At the end of each arm of a spraying drone, one housing carries the rotor's motor and shelters its electronic driver. Datum: the rotor's axis (upright) where it crosses the arm's axis; x outward, z up, mm.

- Arm: round carbon-fibre tube, 30 outside, ending at x = −41, with a 3.1 hole in its top at x = −60. Its wires enter the housing.
- Motor: flange on z = 10, spigot 27 across and 3 deep, four M3 threads on a 28 square. Its MT60 plug passes down at x = 24. Its rotor, 72 across, turns above the flange.
- Driver: x −27 to 42, 35 wide, z −18.8 to 0.7. It comes in from below on a cover, which closes against z = −18 on a gasket squeezed to 0.8, with M3 screws at (±22, ±24).
- Lamp lens, 38 × 9, at the outer end, above the cover.
- Thrust 108 N, torque 2.9 N m.
- Spray mist, washing.
- 12,000 a year.

Twelve thousand a year, thin walls and a motor that needs a stiff seat point to die casting, in A380. The driver comes in from below, so I open the whole underside and let the core draw that way, with 2° of draft.

A 3 mm deck carries the motor. The four motor screws go up through it from inside. The walls go down to 1.8 mm, and four posts take the cover's screws. The outer end is a flat-sided nose with a notch for the lens. At a sharp inside corner a casting cracks and the die wears, so the upright ones of the room under the deck have a 1 mm radius. Those between posts and wall, as narrow as 30°, need it most. The program still leaves the others sharp: under the deck, where walls and posts meet it, and outside, round the clamp with its ribs and lug, at the end of its slit and beside the nose. The die drawing must call for 1 mm there too, and for 0.7 mm at the ends of the clamp's top pad, which stand only 0.8 mm high. The lens's notch, the plug's hole and the tube's machined seat do without.

The tube sits in a clamp 40 mm long with 3 mm walls. Thrust bends it with 108 N × 61 mm = 6.6 N m at mid-length. A slit underneath and two M3 screws close it, and a third screw on top puts its tip into the tube's hole, so the rotor stands upright and can't turn or slide. A side core forms this bore and the wires' way into the housing.

Only the fits are machined: the tube's bore to 30.05 mm, the motor's pilot to 27.05 mm, and the screw holes. Paint covers the rest. That leaves the tube's bore bare against carbon fibre, which corrodes aluminium in the wet. So the tube goes in with polysulphide sealant over its last 40 mm, its cut end and its hole included, to keep the water out. The clamp is closed before the sealant sets.

The part in build123d (millimetres):

```python
"""Pod housing."""

from math import cos, radians, sin, tan
from build123d import *

DRAFT = 0.6
CAST_DRAFT = 2
TUBE_D = 30
POD_R, POD_TOP, POD_BOTTOM, POD_WALL = 38, 10, -18, 1.8
NOSE_X, NOSE_W = 48, 46
CLAMP_FROM, CLAMP_SEAT, CLAMP_D = -81, -41, 36
PINCH_SCREWS, PINCH_Z, PINCH_W = [-76, -67], -21.5, 13
TUBE_SCREW_X, CLAMP_TOP = -60, 18.8  # the screw's tip stands in the tube and sets the rotor upright
WINDOW_D, WINDOW_Z = 21, -3.5
FIN_PITCH = 4.5
WALL_FILLET = 1  # the upright inside corners of the room under the deck
COVER_SCREWS = [(22 * i, 24 * j) for i in (1, -1) for j in (1, -1)]
LENS_W, LENS_H = 38, 9
MOTOR_SCREWS, PHASE_HOLE = [(14 * i, 14 * j) for i in (1, -1) for j in (1, -1)], (24, 0)
SPIGOT_D = 27
BELL_D = 72


def polar(r, angle):
    return r * cos(radians(angle)), r * sin(radians(angle))


def turn(points, angle):
    c, s = polar(1, angle)
    return [(x * c - y * s, x * s + y * c) for x, y in points]


def rectangle(x0, x1, y0, y1):
    return [(x0, y0), (x1, y0), (x1, y1), (x0, y1)]


def inset(points, by):
    """The polygon with every side moved inward."""
    before, after = points[-1:] + points[:-1], points[1:] + points[:1]
    sense = 1 if sum(p[0] * q[1] - p[1] * q[0] for p, q in zip(points, after)) > 0 else -1
    moved = []
    for a, p, b in zip(before, points, after):
        u, v = (Vector(p) - Vector(a)).normalized(), (Vector(b) - Vector(p)).normalized()
        k = sense * by / (1 + u.dot(v))
        moved.append((p[0] - k * (u.Y + v.Y), p[1] + k * (u.X + v.X)))
    return moved


def faceted(points, levels, at=Plane.XY):
    """A polygon carried through levels (height, inset), with flat sides."""
    rings = [[at.from_local_coords((x, y, z)) for x, y in inset(points, by)] for z, by in levels]
    sides = [[a[i - 1], a[i], b[i], b[i - 1]] for a, b in zip(rings, rings[1:]) for i in range(len(points))]
    return Solid(Shell([Face(Wire.make_polygon(f)) for f in (rings[0], *sides, rings[-1])]))


def drafted(points, z0, z1, at=Plane.XY, draft=DRAFT):
    """A prism that has the polygon's size at z0 and narrows toward z1."""
    return faceted(points, [(z0, 0), (z1, abs(z1 - z0) * tan(radians(draft)))], at)


def parted(points, below, above, at=Plane.XY, draft=DRAFT):
    """A prism that narrows both ways from its parting plane."""
    return faceted(points, [(z, abs(z) * tan(radians(draft))) for z in (below, 0, above)], at)


def rod(a, b, d, draft=0):
    """A cylinder from a to b, or a cone that narrows toward b."""
    way = Vector(b) - Vector(a)
    if draft:
        return Solid.make_cone(d / 2, d / 2 - way.length * tan(radians(draft)), way.length, Plane(a, z_dir=way))
    return Solid.make_cylinder(d / 2, way.length, Plane(a, z_dir=way))


def post(xy, z0, z1, d, draft=0):
    return rod((*xy, z0), (*xy, z1), d, draft)


def slab(x0, x1, y0, y1, z0, z1):
    return Solid.make_box(x1 - x0, y1 - y0, z1 - z0, Plane((x0, y0, z0)))


def cut(*solids):
    add(list(solids), mode=Mode.SUBTRACT)


def corners(shape, sense=-1, least=55):
    """The edges at which the skin turns by more than the least angle: inside corners, or with sense 1 outside ones."""
    sides = {}
    for face in shape.faces():
        for edge in face.edges():
            sides.setdefault(edge, []).append((face.normal_at(edge @ 0.5), edge % 0.5))
    return ShapeList(edge for edge, ((a, way), *other) in sides.items() for b, _ in other if a.get_angle(b) > least and sense * a.cross(b).dot(way) > 0)


def drill(holes):
    cut(*(rod(Vector(at) - Vector(way) * 0.5, Vector(at) + Vector(way) * depth, d) for at, way, d, depth in holes))


def pod_plan(z0, z1, less=0.0):
    """The pod's round body with its nose, from z0, narrowing toward z1."""
    return post((0, 0), z0, z1, 2 * (POD_R - less), CAST_DRAFT) + drafted(inset(rectangle(10, NOSE_X, -NOSE_W / 2, NOSE_W / 2), less), z0, z1, draft=CAST_DRAFT)


POD_RIM = -POD_BOTTOM * tan(radians(CAST_DRAFT))


def nose_slope(lower=0.0):
    return faceted([(POD_R + 0.5, POD_TOP + 0.5 - lower), (NOSE_X + 1, 3.5 - lower), (NOSE_X + 1, POD_TOP + 1)], [(-30, 0), (30, 0)], Plane.XZ)


def pod_room():
    """The room for the driver, round the posts of the cover's screws, with its upright corners rounded."""
    high = POD_TOP - POD_BOTTOM
    # each post's seam is turned into the wall, clear of the corners that are rounded
    posts = [Solid.make_cone(4.5, 4.5 - high * tan(radians(CAST_DRAFT)), high, Plane((*xy, POD_TOP), (*xy, 0), (0, 0, -1))) for xy in COVER_SCREWS]
    room = pod_plan(POD_BOTTOM, POD_TOP - 3, POD_RIM + POD_WALL).cut(nose_slope(3), *posts).solid()
    return room.fillet(WALL_FILLET, corners(room, 1).filter_by_position(Axis.Z, POD_BOTTOM + 1, 0))  # the upright edges have their middles between these heights


def pod_core():
    lead_in = rod((CLAMP_FROM - 1, 0, 0), (CLAMP_FROM + 2.5, 0, 0), TUBE_D + 2.4, 30)
    return rod((CLAMP_FROM - 1, 0, 0), (CLAMP_SEAT, 0, 0), TUBE_D - 0.5, 1) + lead_in + rod((CLAMP_SEAT, 0, WINDOW_Z), (-30, 0, WINDOW_Z), WINDOW_D - 2, 3)


def phase_plug_shape(grow=0.0):
    """The three-cornered body of an MT60 plug, which keys it."""
    return [(PHASE_HOLE[0] + x, PHASE_HOLE[1] + y) for a in (0, 120, 240) for x, y in turn([(7 + grow, -2.4 - grow / 2), (7 + grow, 2.4 + grow / 2)], a)]


machined = True

r, lean = CLAMP_D / 2, tan(radians(CAST_DRAFT))
with BuildPart() as housing:
    add([pod_plan(0, POD_TOP), pod_plan(0, POD_BOTTOM)])
    cut(nose_slope())
    add(rod((CLAMP_FROM, 0, 0), (-BELL_D / 2, 0, 0), CLAMP_D) & parted(rectangle(CLAMP_FROM - 2, -BELL_D / 2 - 0.5, -30, 30), -30, 30, draft=CAST_DRAFT))
    add(rod((-BELL_D / 2 - 3, 0, 0), (-29, 0, 0), CLAMP_D) & slab(-50, 0, -30, 30, -30, POD_TOP - 1))
    add(drafted(rectangle(CLAMP_FROM + 1, -BELL_D / 2 - 1.5, -5, 5), 14, CLAMP_TOP, draft=10))
    add([parted(rectangle(x - 1.1, x + 1.1, -r - 3, r + 3), -11, 7, draft=CAST_DRAFT) for x in (-62 + FIN_PITCH * k for k in range(5))])
    for x in (-48.5, -44):  # the last two ribs run on over the clamp
        add(rod((x - 2, 0, 0), (x + 2, 0, 0), CLAMP_D + 3.6) & drafted(rectangle(x - 1.1, x + 1.1, -30, 30), 0, 30, draft=1))
    add(drafted(rectangle(CLAMP_FROM, PINCH_SCREWS[1] + 5, -PINCH_W / 2 - 0.2, PINCH_W / 2 + 0.2), -14, PINCH_Z - 4.5, draft=1))
    cut(pod_room(), pod_core(), post((0, 0), POD_TOP, POD_TOP - 4, SPIGOT_D - 0.5, 3), drafted(phase_plug_shape(0.4), POD_TOP, POD_TOP - 4, draft=3))
    cut(drafted(rectangle(CLAMP_FROM - 2, -48, -1.5, 1.5), PINCH_Z - 5, -13, draft=CAST_DRAFT))
    cut(drafted(rectangle(NOSE_X - 8, NOSE_X + 3, -LENS_W / 2 - 0.4, LENS_W / 2 + 0.4), POD_BOTTOM, POD_BOTTOM + LENS_H + 0.1, draft=CAST_DRAFT))
    if machined:  # these faces stay bare: the tube goes in with polysulphide sealant
        cut(rod((CLAMP_FROM - 1, 0, 0), (CLAMP_SEAT, 0, 0), TUBE_D + 0.05), post((0, 0), POD_TOP, POD_TOP - 4, SPIGOT_D + 0.05))
        drill([(xy + (POD_TOP,), (0, 0, -1), 3.4, 4) for xy in MOTOR_SCREWS] + [(xy + (POD_BOTTOM,), (0, 0, 1), 3, 9) for xy in COVER_SCREWS] + [((TUBE_SCREW_X, 0, CLAMP_TOP), (0, 0, -1), 3, 5)])
        drill([((x, -PINCH_W / 2 - 0.2, PINCH_Z), (0, 1, 0), d, depth) for x in PINCH_SCREWS for d, depth in ((3.4, PINCH_W / 2), (3, PINCH_W + 1))])

result = housing.part
```
